This is the front end of a stepper motor whose pinion drives a gear wheel well ahead of the motor. The datum is the mounting flange: NEMA 17, 42 mm square, 22 mm pilot, M3 on a 31 mm square. Parts 25 mm thick lie in front of it with a 22 mm bore, and the pinion's teeth end level with their front. A 16 x 5 mm bearing must sit as close behind the teeth as possible and takes 153 N sideways. It goes in from the rear on the finished rotor. The stator stack, 42 mm square with corners on a 50 mm circle, seats 9 mm behind the flange and must be centred. Its windings stand up to 4.5 mm ahead of it, from 12.6 mm radius out to 36.4 mm across flats. Four M3 tie screws come from the rear on the same square. A controller is held on top by two M2.5 screws, 23 mm apart and 5.7 mm behind the flange. Yearly number: 2,000.

Bearing seat, pilot and stack seat must share one axis, and all need cutting whatever the blank is. At 2,000 a year milling from 6061 plate does this without paying for a die.

The pilot is made 25 mm long, so the bearing sits 1 mm behind the teeth against a 1 mm lip. A straight 16 mm bore, 32 mm long, leads it there from the rear. The pilot's wall is 3 mm, and 153 N at 21.5 mm from the flange bends it with only about 4 MPa.

At the rear, four corners reach 2 mm over the stack and centre it on 50.02 mm. An eight-sided room 6 mm deep clears the windings and leaves a 3 mm floor.

The four M3 threads run right through, so mounting screws enter from the front and tie screws from the rear of the same hole.

The model, in build123d:

```python
"""Front cap."""

import math
from build123d import *

EDGE = 0.3  # broken edges and lead-ins
LEAD_IN = 0.5
PLAY = 0.02  # off a pilot or spigot
HOUSING_L = 39
COVER_T = 11.5
COVER_BACK = HOUSING_L + COVER_T
ADAPTER_L = 13.5
MOTOR_AT = COVER_BACK + ADAPTER_L
MOTOR_SIDE, MOTOR_CORNER_D, MOTOR_SQUARE, PILOT_D = 42, 54, 31, 22
MOTOR_BLEND = 2.5
CAP_L = 9
STACK_CORNER_D = 50
HORN_L = 2
POLES = 8
COIL_ROOM_AF = 38
COIL_ROOM_DEPTH = 6
BOSS_D = 20
BOSS_GAP = 1
PILOT_H, PILOT_LIP = MOTOR_AT - HOUSING_L, 1
PINION_BEARING_AT = PILOT_LIP - PILOT_H
MOTOR_BEARING = (5, 16, 5)
SHAFT_HOLE_D = 13
POCKET_R = 3.4
SEAT_Y = MOTOR_SIDE / 2
FOOT_SCREW_X, FOOT_SCREW_AT, FOOT_THREAD = 11.5, 5.7, 7  # the controller's two feet on the front cap


def square(side, y=0):
    return [(sx * side / 2, y + sy * side / 2) for sx, sy in ((1, 1), (-1, 1), (-1, -1), (1, -1))]


def pair(x, y=0):
    return [(-x, y), (x, y)]


FOOT_SCREWS = pair(FOOT_SCREW_X, FOOT_SCREW_AT)


def chamfered(points):
    """A closed outline whose corners are cut back by their third number."""
    out = []
    for k, (a, b, *cut) in enumerate(points):
        for near in (points[k - 1], points[(k + 1) % len(points)]) if cut else ():
            share = cut[0] / math.dist((a, b), near[:2])
            out.append((a + (near[0] - a) * share, b + (near[1] - b) * share))
        if not cut:
            out.append((a, b))
    return out


def half_section(outside, inside=None):
    """The sketch of a round piece, to be revolved about Z."""
    inside = inside or [(0, outside[0][1]), (0, outside[-1][1])]
    with BuildSketch(Plane.XZ) as sketch:
        with BuildLine():
            Polyline(chamfered(outside + inside[::-1]), close=True)
        make_face()
    return sketch.sketch


def on(z, places, facing=1):
    """Places on the face at z; facing is the way that the face looks along Z."""
    return [Pos(x, y, z) * Rot(0, 0 if facing > 0 else 180, 0) for x, y in places]


def cropped_square(side, corner_d, z=0, blend=0.0):
    """A square whose corners are turned off."""
    with BuildSketch(Plane.XY.offset(z)) as sketch:
        Rectangle(side, side)
        Circle(corner_d / 2, mode=Mode.INTERSECT)
        if blend:
            fillet(sketch.vertices(), blend)
    return sketch.sketch


def octagon(across_flats, z=0, corner=0.0):
    with BuildSketch(Plane.XY.offset(z)) as sketch:
        RegularPolygon(across_flats / 2, POLES, major_radius=False, rotation=180 / POLES)
        if corner:
            fillet(sketch.vertices(), corner)
    return sketch.sketch


def end_shield(seat, way, length, room_depth, bearing_floor, pilot=0):
    """An end of the motor that reaches from the stack's seat along way. Its four corners stand over the stack and centre it."""
    register, r, mouth = (STACK_CORNER_D + PLAY) / 2, MOTOR_BEARING[1] / 2, seat + way * BOSS_GAP
    bores = [(register + EDGE, seat - way * HORN_L), (register, seat - way * (HORN_L - EDGE)), (register, seat), (BOSS_D / 2, seat), (BOSS_D / 2, mouth),
             (r + EDGE, mouth), (r, mouth + way * EDGE), (r, bearing_floor), (SHAFT_HOLE_D / 2, bearing_floor), (SHAFT_HOLE_D / 2, seat + way * (length + pilot))]
    with BuildPart() as shield:
        extrude(cropped_square(MOTOR_SIDE, MOTOR_CORNER_D, seat - way * HORN_L, MOTOR_BLEND), way * (HORN_L + length))
        if pilot:
            revolve(half_section([((PILOT_D - PLAY) / 2, -pilot, LEAD_IN), ((PILOT_D - PLAY) / 2, 0)]), Axis.Z)
        extrude(coil_room(seat), way * room_depth, mode=Mode.SUBTRACT)
        revolve(half_section(bores[::way]), Axis.Z, mode=Mode.SUBTRACT)
    return shield.part


def coil_room(z=0):
    with BuildSketch(Plane.XY.offset(z)) as room:
        add(octagon(COIL_ROOM_AF, corner=POCKET_R))
        Circle(BOSS_D / 2, mode=Mode.SUBTRACT)
    return room.sketch


def motor_top(height):
    """A level face of the motor; its y is the motor's station."""
    return Plane((0, height, 0), x_dir=(-1, 0, 0), z_dir=(0, 1, 0))


with BuildPart() as cap:
    add(end_shield(CAP_L, -1, CAP_L, COIL_ROOM_DEPTH, PINION_BEARING_AT, PILOT_H))  # the long bore leads the rotor into the stator
    with Locations(*on(CAP_L, square(MOTOR_SQUARE))):  # M3 right through: mounting screws from the front, tie screws from the rear
        Hole(3 / 2)
    with Locations(motor_top(SEAT_Y)):
        with Locations(*FOOT_SCREWS):
            Hole(2.5 / 2, FOOT_THREAD)

result = cap.part
```
